Hold a battery pack down on the lid of a robot's belly, and keep it from sliding either way. Datum: the pack's centre, on the lid's upper face. The pack is 74 mm long (x), 68 wide (y) and 19 high, and weighs 195 g. A 3 mm foam pad lies under it, and another will be stuck under your part; each should be squeezed to 2 mm. The lid has M2 threads at x = ±46.5, y = 0.

The lid closes an opening, so stay within y = ±39 and x = ±53. The pack's leads rise from its top at x = −26, y = ±29 and −24, and loop back at least 30 mm above the lid. The robot may be turned over or dropped: allow ten times the pack's weight, 20 N. We build 500 a year.

The pack can leave upward, lengthwise or sideways, so one piece has to stop all three. I fold a hat section along the pack from 2 mm 5052 aluminium: its legs stop the ends and its feet take the screws. A cross arm ends in two tabs that stop the sides.

The underside lies 23 mm above the lid, which is 2 + 19 + 2 with both pads squeezed. Legs and tabs leave 0.5 mm of play, so the pack drops in without force. The tabs reach down to 8 mm above the lid, below the middle of the pack, so it can't slip under them.

The strap is 24 mm wide and the arm 20, which keeps both clear of the leads. Turned over, 20 N across about 77 mm gives 385 N mm, or 24 MPa in the 24 × 2 section. Flat cutting and folding need no tool of its own at 500 a year.

The model, in CadQuery:

```python
"""Battery strap. A hat section along the body, with a cross arm whose tabs hold the pack sideways. z = 0 on the hatch."""

import cadquery as cq

THICK = 2
M2_FREE = 2.4
BATTERY_L = 74
BATTERY_W = 68
BATTERY_H = 19
FOAM_SEAT = 2
STRAP_W, STRAP_FOOT, STRAP_SCREW_X, STRAP_PLAY = 24, 9, 46.5, 0.5
STRAP_TAB_W, STRAP_TAB_H = 20, 13  # a tab over each end of the cells

STRAP_Z = 2 * FOAM_SEAT + BATTERY_H

half, across = [size / 2 + STRAP_PLAY - THICK for size in (BATTERY_L, BATTERY_W)]
top = STRAP_Z + THICK
bend_z = STRAP_Z - THICK  # the axis of the upper bends, inner radius THICK
foot_x = half + 3 * THICK  # the flat of the foot starts here
tab_z = bend_z - STRAP_TAB_H

hat = (
    cq.Workplane("XZ")
    .moveTo(0, top)
    .lineTo(half, top)
    .tangentArcPoint((half + 2 * THICK, bend_z), relative=False)
    .lineTo(half + 2 * THICK, 2 * THICK)
    .tangentArcPoint((foot_x, THICK), relative=False)
    .lineTo(foot_x + STRAP_FOOT, THICK)
    .lineTo(foot_x + STRAP_FOOT, 0)
    .lineTo(foot_x, 0)
    .tangentArcPoint((half + THICK, 2 * THICK), relative=False)
    .lineTo(half + THICK, bend_z)
    .tangentArcPoint((half, STRAP_Z), relative=False)
    .lineTo(0, STRAP_Z)
    .close()
    .extrude(STRAP_W / 2, both=True)
    .edges("|Z and >X")
    .fillet(3)
)
screw = cq.Workplane("XY").center(STRAP_SCREW_X, 0).circle((M2_FREE + 0.2) / 2).extrude(THICK)
hat = hat.cut(screw).mirror("YZ", union=True)

arm = (
    cq.Workplane("YZ")
    .moveTo(0, top)
    .lineTo(across, top)
    .tangentArcPoint((across + 2 * THICK, bend_z), relative=False)
    .lineTo(across + 2 * THICK, tab_z)
    .lineTo(across + THICK, tab_z)
    .lineTo(across + THICK, bend_z)
    .tangentArcPoint((across, STRAP_Z), relative=False)
    .lineTo(0, STRAP_Z)
    .close()
    .extrude(STRAP_TAB_W / 2, both=True)
    .edges("|Y and <Z")
    .fillet(3)
    .mirror("XZ", union=True)
)

# the inner corners of the cross
corners = cq.selectors.BoxSelector(
    (-STRAP_TAB_W / 2 - 1, -STRAP_W / 2 - 1, STRAP_Z),
    (STRAP_TAB_W / 2 + 1, STRAP_W / 2 + 1, top),
)
result = hat.union(arm).edges("|Z").edges(corners).fillet(3)
```
